Twelve joint drives in each walking robot need their back end closed, 240 covers a year. Datum: drive axis, z = 0 at the mounting face, body toward −z.

The barrel is 90 mm outside and 85 inside, and ends at z = −59. Two notches 16.4 mm wide open its end at ±30°, as far as −54.7. A shield across the bore reaches back to −50.3 at its rim. Six countersunk M3 holes pass its wall radially at z = −53.95, every 60° from 0°. Two 3 mm round keys stand half out of the bore at 150° and 210° and end at −57.5.

Inside sits a 79 mm circuit board, back face at −55.1, cut away to radius 35.5 at the six holes. Its parts need room to −66. Two plugs leave at ±30° and need openings 16.4 wide and 7.8 high from that face, from radius 36.5 outward; their latches rise to −66 and need a slot 7 mm wide. Half of the covers carry a cable clip with an M3 screw on the back, at radius 39, 0°.

Behind some of the others a wall starts at −69. Dry rooms; the clip's pull is the only load.

With no joint load, this is a light lid that has to sit true and leave room for the board. I turn it from 6061 bar, hollow it on the mill and anodise it.

A spigot of 84.98 mm enters the 85 mm bore, and a 90 mm flange 1.5 mm thick stops on the barrel's end. The wall is 2 mm in the spigot and 2.5 mm behind the flange. The back ends at −68, 1 mm short of the neighbour, and its floor at −66.7 leaves 1.3 mm of metal.

A wall this thin holds no thread, so six lobes grow inward to radius 36, just inside the board's cut-outs, and take M3 threads. These lie at −54, 0.05 mm further back than the barrel's holes, so the screws' cones pull the flange tight.

The lobe at 0° also takes the clip's thread from behind. Two grooves go over the keys, so the ports at ±30° can only land on their plugs. Grooves 3 mm wide like the keys would have no play, and the lid could jam. So I mill them 3.1 mm wide, which leaves 0.45 mm of wall behind them.

The part in CadQuery (millimetres):

```python
"""Drive cover."""

import math
import cadquery as cq

LEAD_IN = 0.4
SPIGOT_PLAY = 0.02
KEY_PLAY = 0.1  # on the width of a key's groove
CUTTER_R = 3.2  # inside corners of milled pockets
BARREL_D = 90
CAP_D = 86
BARREL_END = -59
FLANGE_END = -60.5
DRIVE_END = -68
LOBE_ANGLES = range(0, 360, 60)
STATOR_OD = 85
BARREL_KEY, BARREL_KEY_Z, BARREL_KEY_ANGLES = (3, 16), -41.5, (150, 210)  # the barrel's round keys, which clock the lid: diameter and length, front end, angles
SPIGOT_Z, RADIAL_Z, COVER_ID, COVER_FLOOR, LOBE_R = -51, -54, 81, -66.7, 4.5
BOARD_T = 1.6
DRIVER_Z = -53.5
SOCKET_ANGLES = (30, -30)
PORT_W = 16.4
PORT_H = 7.8
LATCH_W = 7
CLIP_TAP = 6.5
LOBE_TAP = 8.2
BACK_CLIP_R = 39


def polar(radius, angle):
    return radius * math.cos(math.radians(angle)), radius * math.sin(math.radians(angle))


def ring_of(radius, angles):
    return [polar(radius, angle) for angle in angles]


def belt(wheels):
    """The outline of a belt laid anticlockwise round wheels (x, y, radius); a negative radius bears on it from outside."""
    spans = []
    for (x0, y0, r0), (x1, y1, r1) in zip(wheels, wheels[1:] + wheels[:1]):
        normal = math.degrees(math.atan2(y1 - y0, x1 - x0) - math.acos(round((r0 - r1) / math.hypot(x1 - x0, y1 - y0), 12)))
        spans.append((cq.Vector(x0, y0) + cq.Vector(*polar(r0, normal)), cq.Vector(x1, y1) + cq.Vector(*polar(r1, normal)), cq.Vector(*polar(1, normal + 90))))
    edges = []
    for (start, end, heading), (onward, _, _) in zip(spans, spans[1:] + spans[:1]):
        if (end - start).Length > 1e-6:
            edges.append(cq.Edge.makeLine(start, end))
        if (onward - end).Length > 1e-6:
            edges.append(cq.Edge.makeTangentArc(end, heading, onward))
    return cq.Wire.assembleEdges(edges)


BOARD_FACE = DRIVER_Z - BOARD_T
BARREL_KEY_SPOTS = ring_of(STATOR_OD / 2, BARREL_KEY_ANGLES)
LID_KEY_Z = BARREL_KEY_Z - BARREL_KEY[1] - 0.5


def disc(diameter, bottom, top):
    return cq.Workplane("XY", origin=(0, 0, bottom)).circle(diameter / 2).extrude(top - bottom)


def port(angle, width, floor):
    return (
        cq.Workplane("XY")
        .box(12, width, SPIGOT_Z - floor, centered=(True, True, False))
        .translate((STATOR_OD / 2, 0, floor))
        .rotate((0, 0, 0), (0, 0, 1), angle)
    )


def lid_room():
    """The inside of a lid, with a lobe for each radial screw."""
    wheels = []
    for angle in LOBE_ANGLES:
        before, after = ((*polar(COVER_ID / 2 - CUTTER_R, angle + side * 11.5), CUTTER_R) for side in (-1, 1))
        wheels += [(0, 0, COVER_ID / 2), before, (*polar(COVER_ID / 2, angle), -LOBE_R), after]
    return (
        cq.Workplane("XY")
        .add(belt(wheels))
        .toPending()
        .extrude(SPIGOT_Z - COVER_FLOOR)
        .translate((0, 0, COVER_FLOOR))
    )


cap = disc(CAP_D, DRIVE_END, FLANGE_END).faces("<Z").edges().chamfer(1)
flange = disc(BARREL_D, FLANGE_END, BARREL_END).edges("%CIRCLE").chamfer(LEAD_IN)
spigot = disc(STATOR_OD - SPIGOT_PLAY, BARREL_END, SPIGOT_Z).faces(">Z").edges().chamfer(LEAD_IN)
cover = cap.union(flange).union(spigot).cut(lid_room())

for angle in SOCKET_ANGLES:
    cover = cover.cut(port(angle, LATCH_W, COVER_FLOOR)).cut(port(angle, PORT_W, BOARD_FACE - PORT_H))

# The room of the barrel's two keys
key_grooves = (
    cq.Workplane("XY", origin=(0, 0, LID_KEY_Z))
    .pushPoints(BARREL_KEY_SPOTS)
    .circle((BARREL_KEY[0] + KEY_PLAY) / 2)
    .extrude(BARREL_KEY_Z - LID_KEY_Z)
)
cover = cover.cut(key_grooves)

lobe_hole = cq.Workplane("YZ", origin=(STATOR_OD / 2, 0, RADIAL_Z)).circle(3 / 2).extrude(-LOBE_TAP)
for angle in LOBE_ANGLES:
    cover = cover.cut(lobe_hole.rotate((0, 0, 0), (0, 0, 1), angle))

clip_hole = cq.Workplane("XY", origin=(BACK_CLIP_R, 0, DRIVE_END)).circle(3 / 2).extrude(CLIP_TAP)
cover = cover.cut(clip_hole)

result = cover
```
